A motor's rotor is balanced by drilling away metal near both its ends, where there are only magnets and a steel core that mustn't be drilled. Something that may be drilled is wanted at each end.

- Shaft seat: steel, 26.02 mm across.
- Axial room: 5 mm, between a shaft collar, 31 mm across, and the core at the front; the rear place is open behind.
- A glass band is wound over the magnets at 52 mm across and runs on over this part, which must support it.
- Magnets touch its inner face; it must not bridge their poles.
- Speed 5600 rpm, rotor up to 120 °C. It may never slip.
- Rotor inertia is short; keep it light.
- 8,000 a year.

Steel would short the magnets' ends and weigh almost three times as much. Aluminium 6061-T6 does neither, drills cleanly, and is turned complete from bar.

The ring is 5 mm wide and 51.9 mm across, so the band runs on over it almost level, with glue filling the 0.05 mm. At about 21 g it adds only 9 kg·mm² of inertia. Between bore and rim there are 12 mm of plain face to drill at the rear; at the front the collar covers the inner part and leaves 10 mm.

Heat decides the bore. Over 100 K, aluminium outgrows the steel seat by 11 × 10⁻⁶ × 100 × 26 = 0.03 mm. The bore is 25.95 mm, a shrink of 0.07 mm, so more than half the grip is left when hot. Cold, the ring's bore sees at most 0.07 / 25.95 × 70,000 = 190 MPa, below the alloy's yield.

Chamfers of 0.5 mm at both ends of the bore lead it on, so it can't be fitted the wrong way round.

The part in build123d (millimetres):

```python
"""Balance ring."""

from build123d import *

LEAD = 0.5  # lead-in chamfers
CORE_PRESS = 0.02
RING_SHRINK = 0.07
CORE_D = 44
CORE_BORE = 26
MAGNET_T = 4
ROTOR_D = CORE_D + 2 * MAGNET_T
RING_W = 5


def half_section(points):
    """A sketch of (radius, z) points, to be revolved."""
    with BuildSketch(Plane.XZ) as section:
        Polygon(*points, align=None)
    return section.sketch


def bush(outside, inside, length):
    """The half section of a ring that is pressed on the rotor's seat."""
    r, ri = outside / 2, inside / 2
    return [(ri + LEAD, 0), (r - 0.3, 0), (r, 0.3), (r, length - 0.3), (r - 0.3, length), (ri + LEAD, length), (ri, length - LEAD), (ri, LEAD)]


RING_D, RING_BORE = ROTOR_D - 0.1, CORE_BORE + CORE_PRESS - RING_SHRINK

with BuildPart() as ring:
    revolve(half_section(bush(RING_D, RING_BORE, RING_W)), Axis.Z)

result = ring.part
```
